The axle end and spring clip of a barbecue's wheel need a cover that pushes on by hand and stays on over rough paving. It sits on the wheel's spokes; from that seat, a ring 40.7 mm across rises 5.4 mm and carries five catches, each 5 mm wide, reaching out to 41.8 mm across with their undersides 3.4 mm up. The clip sweeps a radius of 18 mm at 7.5 mm up, the axle ends at 12 mm, and the wheel's dish leaves about 100 mm across. It lives in sun and rain, and 40,000 are used a year.

A cover that snaps on calls for a springy plastic. Polypropylene, stabilised against sunlight, is cheap to mould at this volume and bears being stretched.

The cap is a cup 46 mm across and 16 high. Its ceiling is 14 mm above the seat at the centre, 2 mm clear of the axle. Inside the mouth runs a bead 41.0 mm across. It slides over the ring and snaps under the catches, with 0.4 mm of hold on each side. That stretches the mouth by about 2% as it passes.

A full bead needs no lining up with the five catches. In the mould it is pulled off the core by force, which its sloped flanks and 0.6 mm depth allow. The walls are about 2 mm throughout, with 2 degrees of draft outside and rounded corners. The mould parts at the rim.

The model, in FreeCAD:

```python
"""Wheel cap."""

import math

import FreeCAD as App
import Part
from FreeCAD import Vector

CAP_D = 46
CAP_H = 16
BEAD_R = 20.5
CATCH_R = 21
CATCH_Z = 3.4


def corner_arc(before, corner, after, radius):
    """Arc that rounds the corner between two straight lines."""
    u = (before - corner).normalize()
    v = (after - corner).normalize()
    half = u.getAngle(v) / 2
    setback = radius / math.tan(half)
    middle = (u + v).normalize() * (radius / math.sin(half) - radius)
    return Part.Arc(corner + u * setback, corner + middle, corner + v * setback)


r = CAP_D / 2
bead = [
    Vector(CATCH_R + 0.1, 0, CATCH_Z),
    Vector(BEAD_R, 0, 2.6),
    Vector(BEAD_R, 0, 1.5),
    Vector(CATCH_R + 0.1, 0, 0),
]
rim = Vector(r, 0, 0)
top = Vector(0, 0, CAP_H)
under = Vector(0, 0, CAP_H - 2)

outer = corner_arc(rim, Vector(r - 0.5, 0, CAP_H - 1), top, 3.5)
inner = corner_arc(under, Vector(r - 2.4, 0, CAP_H - 3), bead[0], 1.5)

section = Part.Wire([
    outer.toShape(),
    Part.makePolygon([outer.EndPoint, top, under, inner.StartPoint]),
    inner.toShape(),
    Part.makePolygon([inner.EndPoint, *bead, rim, outer.StartPoint]),
])
cap = Part.Face(section).revolve(Vector(0, 0, 0), Vector(0, 0, 1), 360)

result = cap
Part.show(result)
```
